Each screwdriving drive has two position switches that must slide along a 6 mm rail, swing down onto the cylinder tube and be locked by one screw, so 600 of these holders are needed a year. The rail's axis is 24 mm from the axis of the 36 mm tube. The switch weighs 35 g and is 30 mm long; its flat side stands 7 mm from the rail's axis, with two M4 threads, 9.5 mm deep, 14 mm above that axis and 16 mm apart. Its lower end, 15 mm thick, is 2.2 mm above the axis. A loose jaw on the rail's other side takes an M4 clamp screw 6.5 mm above the axis and has its heel from 20 to 23 mm. Oil mist is usual.

The holder is a small clamp block, milled from 6061-T6 flat bar on two sides and tumbled. It is 6.9 mm thick and 28 mm long, just within the switch's length.

A half-round groove of 3 mm radius takes the rail. The inner face is cut back to 0.4 mm from the plane of the rail's axis, except for a 3 mm heel at the far end, which stays 0.1 mm from it; so the two heels start 0.2 mm apart. The clamp screw closes the heels first and then squeezes the rail; by the lever from heel to screw, (21.5 - 6.5) / 21.5, the rail gets about 70% of its force. Its M4 thread is cut in this block, so no loose nut is needed.

Two M4 screws hold the switch. Their heads are sunk 4.6 mm from the inner face, clear of the jaw, with 2 mm of metal beneath.

The rail's axis is only 6 mm from the tube, and a square corner would reach 8.3 mm. A 3.5 mm chamfer takes that corner off, so the block can swing until the switch lies on the tube.

CAD program (CadQuery, mm):

```python
"""Switch carrier. The rail lies on the y axis; the brief's "above" is +x here, and the switch lies against the face at z = 7."""

import cadquery as cq

TAP_SINK = 0.4  # countersink beyond a thread's radius
RAIL_D = 6
JAW_T, JAW_LENGTH, JAW_BELOW, JAW_ABOVE, JAW_CHAMFER = 7, 28, 4.5, 23, 3.5
JAW_HEEL, JAW_HEEL_GAP, JAW_RELIEF = 3, 0.1, 0.4
JAW_SCREW = 4
JAW_SCREW_CLEAR = 4.5
JAW_SCREW_BORE = 8
CLAMP_SCREWS = [(6.5, 0)]
SWITCH_SCREWS = [(14, 8), (14, -8)]
SWITCH_SCREW_SINK = 4.6


def jaw():
    """Half of a clamp block: the rail lies on the y axis; the screw draws the heels together first, then squeezes the rail."""
    block = (
        cq.Workplane("XZ")
        .polyline([
            (-JAW_BELOW, JAW_RELIEF), (JAW_ABOVE - JAW_HEEL, JAW_RELIEF), (JAW_ABOVE - JAW_HEEL, JAW_HEEL_GAP), (JAW_ABOVE, JAW_HEEL_GAP),
            (JAW_ABOVE, JAW_T), (JAW_CHAMFER - JAW_BELOW, JAW_T), (-JAW_BELOW, JAW_T - JAW_CHAMFER),
        ])
        .close()
        .extrude(JAW_LENGTH / 2, both=True)
    )
    rail = cq.Workplane("XZ").circle(RAIL_D / 2).extrude(JAW_LENGTH / 2, both=True)
    return block.cut(rail)


# the relieved face, seen from below
underside = cq.Workplane(cq.Plane(origin=(0, 0, JAW_RELIEF), xDir=(1, 0, 0), normal=(0, 0, -1)))

carrier = (
    jaw()
    .copyWorkplane(underside)
    .pushPoints(CLAMP_SCREWS)
    .cskHole(JAW_SCREW, JAW_SCREW + 2 * TAP_SINK, 90)
    .copyWorkplane(underside)
    .pushPoints(SWITCH_SCREWS)
    .cboreHole(JAW_SCREW_CLEAR, JAW_SCREW_BORE, SWITCH_SCREW_SINK)
)

result = carrier
```
